- Table on which a feed shoe slides to fill a die with chlorine granules and push tablets off.
- Datum: die axis and die face (z = 0); y runs back.
- Supports at z = -19.5: die holder, M10 at x ±45, y ±70; two pillars, M10 at x ±45, y 290.
- The die's nut, 135.8 mm across, ends flush at z = 0 and is lifted out upward.
- Shoe: 144 mm wide sole. Its front edge travels from y = 125 to -125. Tablets are 76 mm across.
- M8 studs for the shoe's guides: x ±87.5, y -120, 95, 305. M8 spout pillars: x ±82, y 350, 386.
- Cylinder bracket: M8 screws from below, x ±22, ±60, y 415. It pushes with 5 kN, 45 mm above the table.
- Chute on the front edge: M5, x ±55, z -12.5.
- Width behind y = 334: 191 mm.
- 60 a year.

The granules lie directly on this table. It is made of stainless steel 316, as the shoe is, because chlorine granules pit 304 as soon as they draw damp. 316 pits more slowly, and still has to be brushed clean and kept dry after work. The table is milled from plate to 190 x 595 x 19.5 mm. The thickness brings its top level with the die's face.

A 136 mm hole surrounds the die's nut with 0.1 mm a side. Few granules get in, and nut and die come out with the table in place.

The six M10 holes are countersunk so that the heads lie 0.5 mm low; the shoe's sole passes over those round the die. Studs and spout pillars screw into threads through the full thickness.

The front edge is at y = -165. The shoe stops at -125, so a tablet's centre ends at -163, almost over the edge, and the next tablet pushes it onto the chute.

At the back the plate runs on to y = 430 under the cylinder's bracket. The push bends it there: 5,000 N x 55 mm = 275 N m. At the pillars' countersinks, with 143 mm of width left, that gives about 30 MPa.

The model, in CadQuery:

```python
"""Feed plate, of stainless steel 316. Here z counts up from its underside; the die face, z = 0 in the brief, is its top at z = 19.5."""

import cadquery as cq

SIDES = (-1, 1)

PITCH = {3: 0.5, 4: 0.7, 5: 0.8, 6: 1, 8: 1.25, 10: 1.5, 12: 1.75, 16: 2, 24: 3}
CLEAR = {3: 3.4, 4: 4.5, 5: 5.5, 6: 6.6, 8: 9, 10: 11, 12: 13.5, 16: 17.5}
HEAD_SUNK = 0.5
DIE_FACE_Z = 1070
DIE_NUT_D = 136
FEED_W, FEED_T, FEED_Y0, FEED_Y1 = 190, 19.5, -165, 430
FEED_Z = DIE_FACE_Z - FEED_T
FEED_BOLTS = [(i * 45, j * 70) for i in SIDES for j in SIDES]
PILLARS = [(i * 45, 290) for i in SIDES]
STUD_X = 87.5
SPRING_STUD_YS = (-120, 305)
MIDDLE_STUD_Y = 95
STUD_THREAD = 8
STUD_YS = (*SPRING_STUD_YS, MIDDLE_STUD_Y)
BRACKET_T = 30
BRACKET_BOLT_XS = (-60, -22, 22, 60)
HOOD_BOLT_YS = (350, 386)
HOOD_PILLAR_THREAD = (8, 1.25)
HOOD_PILLARS = [(i * 82, y) for i in SIDES for y in HOOD_BOLT_YS]
CHUTE_BOLT_X = 55
CHUTE_BOLT_DOWN = 12
CHUTE_Z = DIE_FACE_Z - 0.5
CHUTE_THREAD, CHUTE_THREAD_DEPTH = 5, 12


def core_drill(d, pitch):
    """The stock drill for a tapped hole."""
    return round(d - pitch + 0.01, 1) if d - pitch < 13 else int(2 * (d - pitch)) / 2


def tapped_hole(d, start, depth):
    """A blind thread along +y, with three pitches of core hole below it."""
    core = core_drill(d, PITCH[d])
    core_depth = depth + 3 * PITCH[d]
    return (
        cq.Workplane("XY", origin=start)
        .polyline([
            (0, 0),
            (d / 2, 0),
            (d / 2, depth),
            (core / 2, depth),
            (core / 2, core_depth),
            (0, core_depth + 0.3 * core),
        ])
        .close()
        .revolve(360, (0, 0), (0, 1))
    )


def sunk_rim(d):
    return 2.24 * d + 2 * HEAD_SUNK


part = (
    cq.Workplane("XY", origin=(0, FEED_Y0, 0))
    .box(FEED_W, FEED_Y1 - FEED_Y0, FEED_T, centered=(True, False, False))
    .faces(">Z")
    .workplane(origin=(0, 0, FEED_T))
    .hole(DIE_NUT_D)
    # Clearance holes that leave ISO 10642 heads a little under a sliding face.
    .pushPoints(FEED_BOLTS + PILLARS)
    .cskHole(CLEAR[10], sunk_rim(10), 90)
    .pushPoints([(i * STUD_X, y) for i in SIDES for y in STUD_YS])
    .hole(STUD_THREAD)
    .pushPoints(HOOD_PILLARS)
    .hole(HOOD_PILLAR_THREAD[0])
    .pushPoints([(x, FEED_Y1 - BRACKET_T / 2) for x in BRACKET_BOLT_XS])
    .hole(CLEAR[8])
)

for i in SIDES:
    start = (i * CHUTE_BOLT_X, FEED_Y0, CHUTE_Z - CHUTE_BOLT_DOWN - FEED_Z)
    part = part.cut(tapped_hole(CHUTE_THREAD, start, CHUTE_THREAD_DEPTH))

result = part
```
